Screwed onto the end of a spindle, this part turns rotation into the 3 mm stroke that drives a cutting blade. Distances are from the hard washer that it tightens against: the spindle has a ground pilot of 10.18 mm up to 5.5 mm and an M10 x 1 thread from 6.5 to its end at 15.5; on a centre 1.5 mm off the spindle runs a needle cage of 16 mm bore, 20 mm outside and 10 mm long, inside a ring as long as the cage, and both need a stop at the front. The blade's fork moves with the ring and leaves a gap 26 mm wide up to 11.5 mm, which narrows to 22 mm at 15.5, the load is 1,100 N in the cut and 1,910 N with 2.9 N m at a mid-stroke stall, always turning the way that tightens the thread, and 6,000 are made a year.

Needles run straight on this piece, so it is 16MnCr5, turned and milled, then case-hardened to 60 HRC on a race ground to 16 mm. The pilot bore is ground too.

The hole sits 1.5 mm off the race's centre. From the washer it is a 10.2 mm pilot bore for 8.5 mm, and the last 7 mm are M10 x 1. The pilot, not the thread, thus centres the race and takes the blade's side load. On the thin side 1.4 mm of wall remains round the pilot.

The race is 10.2 mm long, giving cage and ring 0.2 mm of end play. A 23 mm flange, 1.3 mm thick, stops them at the front. Ahead of it a 17 mm hexagon, 4 mm long and 19.6 mm across its corners, takes a spanner and clears the fork.

Tightened to 15 N m, it has five times the stall torque in hand, and the load only tightens it further.

The part in FreeCAD (millimetres):

```python
"""Eccentric nut, drawn on the race's axis: z is 0 at the hexagon's front face and 15.5 at the washer."""

import math

import FreeCAD as App
import Part
from FreeCAD import Vector

THROW = 1.5
CRANK_D = 16
CAM_L = 10
CAM_PLAY = 0.1
ECCENTRIC_AF = 17
HEX_L = 4
FLANGE_D = 23
CRANK_Z = 5.3
STUD_D = 10
STUD_NUT_L = 7
PILOT_D = 10.2
ECCENTRIC_L = CRANK_Z + CAM_L + 2 * CAM_PLAY
CHAMFER = 0.3

# The turned outline, as (radius, z) points
ECCENTRIC_OUT = [
    (0, 0),
    (ECCENTRIC_AF / 2, 0),
    (19.8 / 2, 0.8),
    (19.8 / 2, HEX_L),
    (FLANGE_D / 2 - CHAMFER, HEX_L),
    (FLANGE_D / 2, HEX_L + CHAMFER),
    (FLANGE_D / 2, CRANK_Z),
    (CRANK_D / 2, CRANK_Z),
    (CRANK_D / 2, ECCENTRIC_L - CHAMFER),
    (CRANK_D / 2 - CHAMFER, ECCENTRIC_L),
    (0, ECCENTRIC_L),
]

# Everything outside the hexagon
hex_r = ECCENTRIC_AF / math.cos(math.pi / 6) / 2
hex_points = [
    Vector(hex_r * math.cos(i * math.pi / 3), hex_r * math.sin(i * math.pi / 3), 0)
    for i in range(6)
]
hexagon = Part.Face(Part.makePolygon(hex_points + hex_points[:1]))
hex_cutter = Part.makeCylinder(FLANGE_D, HEX_L).cut(hexagon.extrude(Vector(0, 0, HEX_L)))

# The outline stands in the YZ plane, so the seam falls on a flat and not on a corner
points = [Vector(0, r, z) for r, z in ECCENTRIC_OUT]
outline = Part.Face(Part.makePolygon(points + points[:1]))
nut = outline.revolve(Vector(0, 0, 0), Vector(0, 0, 1), 360).cut(hex_cutter)

stud_hole = Part.makeCylinder(STUD_D / 2, ECCENTRIC_L + 2, Vector(-THROW, 0, -1))
pilot_hole = Part.makeCylinder(
    PILOT_D / 2, ECCENTRIC_L - STUD_NUT_L + 1, Vector(-THROW, 0, STUD_NUT_L)
)
nut = nut.cut(stud_hole).cut(pilot_hole).removeSplitter()

result = nut
Part.show(result)
```
